Each track frame of a carrier is bolted to the hull at three places, and has to go back to the same position after service. This part is the hull's half of one such joint; we need 360 a year.

Behind it is the hull's 4 mm steel wall, with 13 mm holes in line with every screw and dowel. At two of the three places a plate inside the hull stands edge on against the wall, right behind the dowel's hole. Against it comes the frame's foot, a plate 76 wide, 136 high and 10 thick. From the foot's centre, four M10 x 20 screws sit at ±18 across and ±48 up and down, and one 8 x 20 dowel at 48 above the centre.

The track's middle is 135 out from the wall. If the whole laden weight comes onto one track and two of its joints, each takes 5 kN upward there. Welding pulls the hull's wall out of true by a millimetre or so. Mud and water reach the joint.

Position after welding is the hard part, so the face and the holes come last. The pad is a plain laser-cut S235 plate, 15 thick, welded to the wall and then milled. Its threads and dowel hole are made after that, through one jig laid over the three pads of a side. The 13 mm holes behind let the tools run out; at the dowel they have only the wall's 4 mm, enough for a drill's point of some 2.4 and a machine reamer's short lead. The holes open into the hull, so the screws are set in medium thread lock, which also fills the threads against water, and the dowel is pressed in.

Its outline is the foot's, 76 x 136 with 10 mm corners, so that the two can bear on each other over their whole face. The jig puts only the holes right: welding leaves the three faces of a side out of line by a millimetre or so, and a 12 plate has nothing to spare for milling. So the pad is cut from 15 plate; after welding, and before the holes, the three faces are milled into one plane, 12 out from the wall's true place. That takes off 2 to 4. The frame's feet are welded on too, so we ask the frame's designer to cut them from 12 plate and have the three of a side milled into one plane after welding, at the 10 given above.

It is 12 thick when milled, as the model has it, and 11 to 13 where the wall is a millimetre out. The screws reach 20 - 10 = 10 into it, one diameter, and still 9 if a foot comes out at 11. The dowel sits 12 deep with 8 left for the foot; in a pad of 11 its end stands 1 into the wall's hole.

At the joint's face the moment is 5 kN x 123 = 615 N m. About the top edge, the two lower screws pull at 116, which is 2.7 kN each. On some 275 mm² of thread that is 10 MPa.

The part in build123d (millimetres):

```python
"""Frame pad. It lies against the hull's wall at z = 0; y points up."""

from build123d import *

FOOT = (76, 136)
FOOT_BOLTS = (36, 96)
PAD_T = 12  # finished: cut from 15 plate, milled after welding
DOWEL = (8, 20)


def grid(dx, dy):
    return [(x * dx / 2, y * dy / 2) for x in (-1, 1) for y in (-1, 1)]


DOWEL_AT = (0, FOOT_BOLTS[1] / 2)
t = PAD_T
hole = 10
dowel_hole = DOWEL[0]

with BuildPart() as plate:
    with BuildSketch():
        RectangleRounded(*FOOT, 10)
    extrude(amount=t)
    with Locations(grid(*FOOT_BOLTS)):
        Hole(hole / 2)
    with Locations(DOWEL_AT):
        Hole(dowel_hole / 2)

result = plate.part
```
